Under a power supply's circuit board, soldered leads at up to 385 V point down at an earthed steel floor. A barrier is needed between them, 20,000 a year. All sizes in mm: x from the centreline, y back from the module's front, z from its underside.

- Floor's top at z 1; the side walls' inner faces are at x ±47.9, with a 1 mm bend radius at their foot.
- Board: x -47 to 44.5, y 8 to 182, without the corner where x is over 12 and y under 22. A tongue of output contacts, x ±29.1, runs on to y 196; it has no leads and carries 15.2 V at most. Leads reach down to z 4.6.
- Screw heads under the board reach down to z 2.3.
- Six standoffs, 4.2 across, rise from the floor at (-41, 14), (5, 14), (40.5, 60), (13, 104), (-41, 177.5), (40.5, 177.5).
- An earth stud at (40, 14) with its lug needs bare metal.
- It is laid in before the board, and must not feed a flame.

The leads already hang 3.6 above the floor. The barrier guards against a long lead, a solder spike or a loose scrap of metal, so a thin film is enough. Polycarbonate film of a V0 grade, 0.5 thick, leaves 0.8 under the lowest screw heads.

It is cut flat on a steel-rule die and holds by its own adhesive, which adds no fasteners under the board.

The outline follows the board, with 1 mm more at the front and 0.5 on the right. On the left it ends at x -47, level with the board and short of the wall. At the back it stops at y 182 and leaves out the tongue, which has no leads to guard. The missing front corner leaves the earth stud and its lug on bare steel.

The six holes are 6 across, 0.9 clear all round the standoffs, so the film drops over them without careful aiming. The outline's corners are rounded to 1.

The model, in CadQuery:

```python
"""Liner. Its underside is at z 0 here, and lies on the floor's top, at z 1 of the module; x and y are the module's."""

import cadquery as cq

CORNER = 1
LINER_T, LINER_HOLE = 0.5, 6
BOARD_LEFT = -47
BOARD_RIGHT = 44.5
BOARD_FRONT = 8
BOARD_BACK = 182
STUD_ROOM = (12, 22)  # the film leaves out the front corner beyond this x and before this y, as the board does, to keep bare steel for the earth stud and its lug
BOARD_SCREWS = [(-41, 14), (5, 14), (40.5, 60), (13, 104), (-41, 177.5), (40.5, 177.5)]

right, front = BOARD_RIGHT + 0.5, BOARD_FRONT - 1
liner = (
    cq.Workplane("XY")
    .polyline([
        (BOARD_LEFT, front),
        (STUD_ROOM[0], front),
        STUD_ROOM,
        (right, STUD_ROOM[1]),
        (right, BOARD_BACK),
        (BOARD_LEFT, BOARD_BACK),
    ])
    .close()
    .extrude(LINER_T)
    .edges("|Z")
    .fillet(CORNER)
    .faces(">Z")
    .workplane(origin=(0, 0, 0))
    .pushPoints(BOARD_SCREWS)
    .hole(LINER_HOLE)
)

result = liner
```
